Our driverless stacker charges by pulling up beside a dock, whose sprung shoes press on two brass strips on the truck's side. We need the piece that carries the strips and keeps them off the steel wall.

Take the middle of the wall's window as datum; the window is 128 mm long and 70 high, in 6 mm plate that can be tapped around it. The strips are 176 x 24 x 8 mm, lie level, 21 mm above and below the middle, and should stand about 3 mm proud. Each has two M8 screws, 46 mm either side of the middle, that run through to cable lugs inside.

They carry 75 A at 24 V, and a worn shoe can make them hot. The shoes slide along the strips as the truck docks and mustn't meet any live or earthed screw. Keep within 98 mm lengthwise and 55 mm up or down. 200 a year.

The block has to insulate, stay flat under the shoes and survive a hot contact. Most thermoplastics would creep or soften round a hot strip. Phenolic laminate does neither and mills cleanly from sheet, which suits 200 a year.

It is 184 x 90 x 18 mm and covers the window all round. Two grooves, 24.4 mm wide and 5 mm deep, hold the 8 mm strips against turning and leave them 3 mm proud. They run out at both ends, so straight cuts make them and dirt can be wiped out. Under the strips 13 mm of laminate remain, with 9 mm holes for the M8 screws.

The block is held by two M6 screws on its centreline, 80 mm from the middle, where the wall is solid. Their heads sit in 8 mm deep counterbores, 2 mm below the face, out of reach of the shoes. The holes are 8 mm so that steel sleeves can take the preload instead of the laminate.

The part in build123d (millimetres):

```python
"""Charging block, drawn lying on its back: x runs along the truck, y is up and z points out of the wall. The origin is the middle of the window, on the wall's outer face."""

from build123d import *

UP = (0, 0, 1)
CUT = Mode.SUBTRACT
BASE = (Align.CENTER, Align.CENTER, Align.MIN)
CLEAR = {3: 3.4, 4: 4.5, 5: 5.5, 6: 6.6, 8: 9, 10: 11, 12: 13.5, 16: 17.5}  # ISO 273 clearance holes
COUNTERBORE = {6: (11, 8), 8: (15, 9)}  # diameter, depth
SLEEVE_HOLE = 8  # for the steel sleeves that take the preload of M6 screws in plastics
CHARGE_LONG = 184
CHARGE_HIGH = 90
CHARGE_T = 18
STRIP_WIDE = 24
STRIP_SUNK = 5
STRIP_Z = (21, -21)
STRIP_SCREWS = (-46, 46)
CHARGE_SCREWS = (-80, 80)
STRIP_SLOT = STRIP_WIDE + 0.4


def facing(point, way):
    """The place at point whose z axis looks along way."""
    return Location(Plane(origin=point, z_dir=way))


def block(x0, x1, y0, y1, z0, z1, mode=Mode.ADD):
    with Locations(((x0 + x1) / 2, (y0 + y1) / 2, (z0 + z1) / 2)):
        Box(abs(x1 - x0), abs(y1 - y0), abs(z1 - z0), mode=mode)


def pegs(d, length, points, way=UP, mode=Mode.ADD):
    with Locations(*[facing(p, way) for p in points]):
        Cylinder(d / 2, length, align=BASE, mode=mode)


def holes(d, depth, points, way=UP):
    pegs(d, depth, points, way, CUT)


with BuildPart() as insulator:
    with BuildSketch():
        RectangleRounded(CHARGE_LONG, CHARGE_HIGH, 4)
    extrude(amount=CHARGE_T)
    for z in STRIP_Z:
        block(-CHARGE_LONG, CHARGE_LONG, z - STRIP_SLOT / 2, z + STRIP_SLOT / 2, CHARGE_T - STRIP_SUNK, CHARGE_T, CUT)
    holes(CLEAR[8], CHARGE_T, [(x, z) for x in STRIP_SCREWS for z in STRIP_Z])
    with Locations(*[(x, 0, CHARGE_T) for x in CHARGE_SCREWS]):
        CounterBoreHole(SLEEVE_HOLE / 2, COUNTERBORE[6][0] / 2, COUNTERBORE[6][1])

result = insulator.part
```
